When a fuse melts in this pole-mounted cutout, a small lever must snap through 90° and pull the fuse's cable clear. The spring that drives it sits on a 10 mm bush, 20 mm long, round the lever's pin. It must give at least 0.5 N m with the lever set, but no more than 0.9 N m, because the fuse link holds that load for years; 0.1 N m must remain at the end of the stroke. On one side a fixed bronze roof lies 8 mm from the pin's axis. On the other, the lever's web lies 8 mm away, and its sides are 20.2 mm apart, with a 1.5 mm radius in the inside corners where they meet the web. With the lever set, the web stands 20° off parallel to the roof, and the stroke opens that angle to 110°. The spring reacts between roof and web, outdoors. 20,000 a year.

A torsion coil fits the space round the bush and can push directly on the roof and web with two straight legs, 7 mm long, so nothing needs a hole or hook.

With 1.8 mm wire on a mean diameter of 13.5, the set coil is 15.3 mm outside and clears roof and web by 0.35 mm. It grows as it unwinds: at the end of the stroke it is 15.7 mm outside, and 0.14 mm is left. Its bore of 11.7 leaves room on the bush, which matters because the coil winds tighter as the lever is set. About 8.4 turns at a pitch of 2.15 fill 19.9 mm of the 20.2 between the lever's sides.

Those turns give about 4.8 N mm per degree. Wound 120° from free, the spring holds 0.57 N m; after the 90° stroke, 30° is left, or 0.14 N m. Bending stress when set is 32 × 570 / (π × 1.8³), about 1000 MPa. Hard-drawn stainless spring wire carries that for years and does not rust. It is coiled, then stress-relieved.

The model, in CadQuery:

```python
"""The lever's spring, drawn as wound with the lever set; it is coiled 120 degrees further open.

Z is the pin's axis, from the middle of the wire at the fixed end; the roof lies toward +Y.
"""

from math import cos, radians, sin
import cadquery as cq

COIL_WIRE, COIL_D, COIL_PITCH, COILS, COIL_LEG = 1.8, 13.5, 2.15, 8, 7  # its legs bear on the roof and on the lever's web
COIL_START = 87
COIL_END = -69


def go(start, length, angle):
    """The point that lies a length from start, at an angle above +x."""
    return start[0] + length * cos(radians(angle)), start[1] + length * sin(radians(angle))


def turned(point, angle):
    return go(go((0, 0), point[0], angle), point[1], angle + 90)


COIL_WRAP = 360 * COILS + COIL_START - COIL_END
COIL_L = COIL_PITCH * COIL_WRAP / 360
FIXED_TIP, MOVING_TIP = turned((COIL_D / 2, COIL_LEG), COIL_START), turned((COIL_D / 2, -COIL_LEG), COIL_END)

coil = cq.Wire.makeHelix(COIL_PITCH, COIL_L, COIL_D / 2, lefthand=True).rotate(
    cq.Vector(0, 0, 0), cq.Vector(0, 0, 1), COIL_START
)
leg = cq.Edge.makeLine(cq.Vector(*FIXED_TIP, 0), coil.startPoint())
moving_leg = cq.Edge.makeLine(coil.endPoint(), cq.Vector(*MOVING_TIP, COIL_L))
path = cq.Wire.assembleEdges([leg, *coil.Edges(), moving_leg])

spring = (
    cq.Workplane(cq.Plane(origin=(*FIXED_TIP, 0), xDir=(0, 0, 1), normal=leg.tangentAt(0)))
    .circle(COIL_WIRE / 2)
    .sweep(path, isFrenet=True, transition="transformed")
)

result = spring
```
